- Ties the left and right landing legs of a drone together, so that they don't spread on landing.
- Each leg carries a plastic tee, split into two halves that are screwed together round the leg and the tie, so the tie is laid in from the side. The legs' axes are 321.4 mm apart at this height.
- The tees' level bores face each other, 14.04 mm across. They run from about 14 to 43 mm from the leg's axis.
- An M3 bolt crosses each bore at right angles, 36 mm from the leg's axis. The two bolts are parallel, and tilted 20° from level.
- Pull: a leg takes 530 N at a foot 53 mm outboard of its upper fixing. The tie is 168 mm below that fixing, so it sees about 170 N.
- Outdoors, with fertiliser dust; 4,000 a year.

A pull of 170 N is small, so the bolt holes and handling decide the wall. I use 14 mm tube with a 1 mm wall, 293.4 mm long. At the bolt hole about 34 mm² remain, and the stress is 5 MPa. The bolt presses on two walls: 170 / (2 × 3 × 1) = 28 MPa, which 6061-T6 carries with ease.

Each end reaches 29 mm into its tee, so the tube is held straight and the bolt only has to stop it sliding. The 3.3 mm holes are 22 mm from the ends.

Standard tube sawn to length needs no tooling beyond a drilling jig. The jig sets both holes from one stop, because their distance fixes how far apart the legs stand. The piece is anodised against the dust.

The model, in build123d:

```python
"""Brace. Origin in the middle of the tube, X along it, Y along the bolts; on the drone Y is tilted 20 degrees from level."""

import math
from collections import namedtuple
from build123d import *

BRACE_D = 14
LEG_X, LEG_Y, TEE_Z = 146, 229, 237
LEG = [(LEG_X, LEG_Y, 393), (LEG_X, LEG_Y, 311), (184, 299, 120)]  # top, bend, knee
BRACE_BOLT = 36
X, Y, Z = Vector(1, 0, 0), Vector(0, 1, 0), Vector(0, 0, 1)
CUT = Mode.SUBTRACT
PITCH = {3: 0.5, 4: 0.7, 5: 0.8, 6: 1, 8: 1.25, 12: 1.75}
Hole = namedtuple("Hole", "at way d depth kind", defaults=["drill"])  # kind: drill, through, flat, ream, ream blind, tap, tap through


def grown(points, grow):
    """A polygon's corners, and the radii that some of them have, with every side moved outward by so much."""
    c = [Vector(*p[:2]) for p in points]
    sides = list(zip(c, c[1:] + c[:1]))
    ways, out = [(b - a).normalized() for a, b in sides], grow * math.copysign(1, sum(a.cross(b).Z for a, b in sides))
    return [(*tuple(at + (a + b).cross(Z) * (out / (1 + a.dot(b))))[:2], *[r + out * math.copysign(1, a.cross(b).Z) for r in p[2:]]) for p, at, a, b in zip(points, c, ways[-1:] + ways, ways)]


def outline(points, r=0, grow=0):
    """A polygon, grown by so much; a third number rounds that corner, r rounds all."""
    points = grown(points, grow) if grow else points
    with BuildSketch() as s:
        Polygon(*[p[:2] for p in points], align=None)
        for p in points:
            if len(p) > 2:
                fillet(s.vertices().sort_by_distance((*p[:2], 0))[0], p[2])
        if r:
            fillet(s.vertices(), r)
    return s.sketch


def turned(profile, at=(0, 0, 0), way=Z, mode=Mode.ADD):
    """Revolves a profile of (radius, length along the axis)."""
    plane = Plane(at, z_dir=way)
    revolve(plane * (Plane.XZ * outline(profile)), Axis(at, way), mode=mode)


def drill(holes):
    """Cuts holes; threads are plain, the drill runs out under blind threads and fits, and reamed mouths are chamfered."""
    tools = []
    for h in holes:
        r, plane = h.d / 2, Plane(h.at, z_dir=h.way)
        mouth = [(r + 0.3, 0), (r, 0.3)] if h.kind.startswith("ream") else [(r, 0)]
        end = [(r - PITCH[h.d] / 2, h.depth + k * PITCH[h.d]) for k in (0, 3)] if h.kind == "tap" else [(r, h.depth + 2)] * (h.kind == "ream blind")
        profile = [(0, 0), *mouth, (r, h.depth), *end, (0, end[-1][1] if end else h.depth)]
        tools.append(Solid.revolve(Face(Wire.make_polygon([on(plane, a, 0, b) for a, b in profile])), 360, Axis(h.at, h.way)))
    add(tools, mode=CUT)


def on(plane, x, y, z):
    return plane.from_local_coords((x, y, z))


def leg_plane(sx, sy):
    """At the tee: Z up the leg, X toward the brace."""
    top, knee = (Vector(sx * x, sy * y, z) for x, y, z in LEG[1:])
    up = (top - knee).normalized()
    return Plane(knee + up * ((TEE_Z - knee.Z) / up.Z), x_dir=X * -sx + up * (sx * up.X), z_dir=up)


def brace_half():
    return leg_plane(1, -1).origin.X - 14


def brace_holes():
    return [Hole((s * (brace_half() + 14 - BRACE_BOLT), -BRACE_D / 2, 0), Y, 3.3, BRACE_D, "through") for s in (1, -1)]


with BuildPart() as p:
    turned([(BRACE_D / 2 - 1, -brace_half()), (BRACE_D / 2, -brace_half()), (BRACE_D / 2, brace_half()), (BRACE_D / 2 - 1, brace_half())], way=X)
    drill(brace_holes())

result = p.part
```
